A rack panel needs a support that carries its three circuit boards and stiffens the 1.5 mm steel floor beneath them. The floor is 438 mm wide between its side walls, and the space on it runs from 5.3 to 80 mm behind the panel's face. The boards' undersides lie 10.5 mm above the floor, with solder tails 1.4 mm long. They stand on 24 clinched M3 standoffs, 5.4 mm in diameter and 6 mm long including the sheet they sit in. These are 23 and 44.5 mm behind the face, at 16.9 and 50.7 mm to each side of three centres: the panel's middle and 141.4 mm to its left and right. A punch-down tool strikes with 150 N anywhere along the boards, and 100 N of cable hangs from the floor's rear edge. 30,000 are needed a year.

A flat floor is far too limp: a 55 mm strip of it has a second moment of only 55 x 1.5³ / 12 = 15 mm⁴. I close it to a box with a hat section in 1 mm galvanised DX51D, stamped in a progressive die, spot welded down and then powder coated.

The standoffs fix the height: 10.5 - 6 puts the underside of the hat's top 4.5 mm above the floor. Its side walls stand 16 and 51 mm behind the face, which leaves the standoff holes clear of the bends. Together with the floor this gives about 700 mm⁴ at the holes. The blow at mid-span, 150 x 438 / 4 = 16.4 N·m, then makes about 115 MPa. The closed shape also resists the twist from the cables.

Each flange keeps 8.5 mm flat for the weld electrodes. The length of 414 mm takes in all standoffs and stops short of the side walls. The solder tails stay 3.6 mm above the steel.

The part in CadQuery (millimetres):

```python
"""Board rail. x runs from the panel's middle, y rearward from its face, z up from 3 mm below the floor's top."""

import cadquery as cq

port_pitch, group_pitch = 16.9, 141.4
group_xs = [-group_pitch, 0, group_pitch]
plate_t = 1.5
tray_t = 1.5
floor_z = plate_t + tray_t
clamp_xs = [(i - 1.5) * 2 * port_pitch for i in range(4)]
rail_l, rail_t, rail_h, rail_ys, rail_flange = 414, 1, 4.5, (16, 51), 10
rail_z = floor_z + rail_h
standoff_d = 5.4
board_screws = [(x, y) for y in (23, 44.5) for x in clamp_xs]
standoff_places = [(g + x, y) for g in group_xs for x, y in board_screws]

near, far = rail_ys
half_t = rail_t / 2
section = [
    (near - rail_flange, floor_z),
    (near + half_t, floor_z),
    (near + half_t, rail_z),
    (far - half_t, rail_z),
    (far - half_t, floor_z),
    (far + rail_flange, floor_z),
    (far + rail_flange, floor_z + rail_t),
    (far + half_t, floor_z + rail_t),
    (far + half_t, rail_z + rail_t),
    (near - half_t, rail_z + rail_t),
    (near - half_t, floor_z + rail_t),
    (near - rail_flange, floor_z + rail_t),
]
rail = cq.Workplane("YZ").polyline(section).close().extrude(rail_l / 2, both=True)

# Inside of the bends, then the outside
inside = cq.selectors.BoxSelector(
    (-1, near - rail_t, floor_z + half_t), (1, far + rail_t, rail_z + half_t)
)
outside = cq.selectors.BoxSelector(
    (-1, near - rail_t, floor_z - rail_t), (1, far + rail_t, rail_z + 2 * rail_t)
)
rail = rail.edges("|X").edges(inside).fillet(rail_t)
rail = rail.edges("|X").edges("<Z or >Z").edges(outside).fillet(2 * rail_t)

rail = (
    rail.copyWorkplane(cq.Workplane("XY", origin=(0, 0, rail_z + rail_t)))
    .pushPoints(standoff_places)
    .hole(standoff_d)
)

result = rail
```
